A turning screw moves a brass nut along a dry tube; the nut must not turn, and its motion has to reach a rod ahead of it. Design the piece between nut and rod. Datum: the face against which the nut's flange sits, forward positive.

- Nut: barrel 10.2 mm, reaching +10 mm; flange 22 mm with flats 10.5 mm apart, behind the datum; two 3.5 mm holes on a 16 mm circle.
- Screw: 8 mm, on the axis; its tip reaches +18.7 mm at the end of travel.
- Guide: a fixed acetal way, 23 × 14 mm with 4.5 mm corner radii. Its front end lies between +8.2 and +14.7 mm as the nut travels. It takes the screw's torque, 0.73 N m.
- Rod: a 9 mm tube, tapped M6 × 12 mm deep, with its end face at +26 mm.
- Force: 1,060 N both ways.
- 800 a year are wanted.

The guide gives the head its shape: 22.8 × 13.8 mm, 0.1 mm clear on each side, and 16 mm long. I turn the neck and stud on 6061-T6 bar and mill the head afterwards.

From the rear, a 10.3 mm seat takes the nut's barrel and an 8.5 mm bore runs on to 20 mm, 1.3 mm past the screw's furthest tip. The bore also holds grease. Round it the 12 mm neck keeps a 1.75 mm wall, which 1,060 N loads to 19 MPa.

Two M3 screws hold the nut. When the nut pulls rearward they carry the whole force, 530 N each or 105 MPa, so the threads in the aluminium are 7.5 mm deep. A push goes straight from flange to face.

In front, an M6 stud, 10 mm long, enters the rod. Its 4.6 mm run-out is the weakest section, at 1,060 / 16.6 = 64 MPa.

The model, in CadQuery:

```python
"""Nut carrier."""

import cadquery as cq

BREAK = 0.3  # small edges
LEAD_IN = 0.5  # mouths of bores and ends of spigots
TAP_PITCH = {2.5: 0.45, 3: 0.5, 4: 0.7, 6: 1}  # ISO metric coarse
STUD_D, STUD_LENGTH, STUD_RELIEF_D, STUD_RELIEF = 6, 10, 4.6, 1.6  # M6, screws into the rod
NUT_FLANGE_D = 22
NUT_HOLE_CIRCLE = 16
CARRIER_TAP_DEPTH = 7.5
CARRIER_DRILL_DEPTH = 10
KEY_LENGTH, KEY_WIDTH, KEY_RADIUS, KEY_PLAY = NUT_FLANGE_D + 1, 14, 4.5, 0.2  # the guide's way; only the carrier's head touches it
CARRIER_HEAD, CARRIER_LENGTH, CARRIER_NECK_D = 16, 26, 12
CARRIER_SEAT_D, CARRIER_SEAT, CARRIER_BORE, CARRIER_BORE_DEPTH = 10.3, 10.5, 8.5, 20


def half_section(corners):
    """Half of a turned section, from its corners as (diameter, z)."""
    return cq.Workplane("XZ").polyline([(d / 2, z) for d, z in corners]).close()


def shifted(corners, z, way=1):
    """Corners moved to z, and turned end for end if way is -1."""
    return [(d, z + way * along) for d, along in corners]


def stud(shoulder):
    """An M6 stud with its run-out, from the shoulder at that z."""
    return shifted([(STUD_RELIEF_D, 0), (STUD_RELIEF_D, STUD_RELIEF), (STUD_D, STUD_RELIEF), (STUD_D, STUD_LENGTH - 0.7), (STUD_RELIEF_D, STUD_LENGTH), (0, STUD_LENGTH)], shoulder)


def key_section(play=0):
    """The guide's way, and with play the nut carrier's head."""
    return cq.Sketch().rect(KEY_LENGTH - play, KEY_WIDTH - play).vertices().fillet(KEY_RADIUS - play / 2).reset()


neck = half_section([(0, CARRIER_HEAD), (CARRIER_NECK_D, CARRIER_HEAD), (CARRIER_NECK_D, CARRIER_LENGTH - LEAD_IN),
                     (CARRIER_NECK_D - 2 * LEAD_IN, CARRIER_LENGTH), *stud(CARRIER_LENGTH)]).revolve(360, (0, 0, 0), (0, 1, 0))

carrier = (
    cq.Workplane("XY")
    .placeSketch(key_section(KEY_PLAY))
    .extrude(CARRIER_HEAD)
    .faces("<Z")
    .edges()
    .chamfer(BREAK)
    .union(neck)
)

carrier = (
    carrier.faces("<Z")
    .workplane(origin=(0, 0, 0))
    .pushPoints([(0, 0)])
    .cskHole(CARRIER_SEAT_D, CARRIER_SEAT_D + 2 * BREAK, 90, CARRIER_SEAT)  # takes the nut's barrel
    .pushPoints([(0, 0)])
    .hole(CARRIER_BORE, CARRIER_BORE_DEPTH)
    .pushPoints([(NUT_HOLE_CIRCLE / 2, 0), (-NUT_HOLE_CIRCLE / 2, 0)])
    .hole(3, CARRIER_TAP_DEPTH)  # M3
    .pushPoints([(NUT_HOLE_CIRCLE / 2, 0), (-NUT_HOLE_CIRCLE / 2, 0)])
    .hole(3 - TAP_PITCH[3], CARRIER_DRILL_DEPTH)
)

result = carrier
```
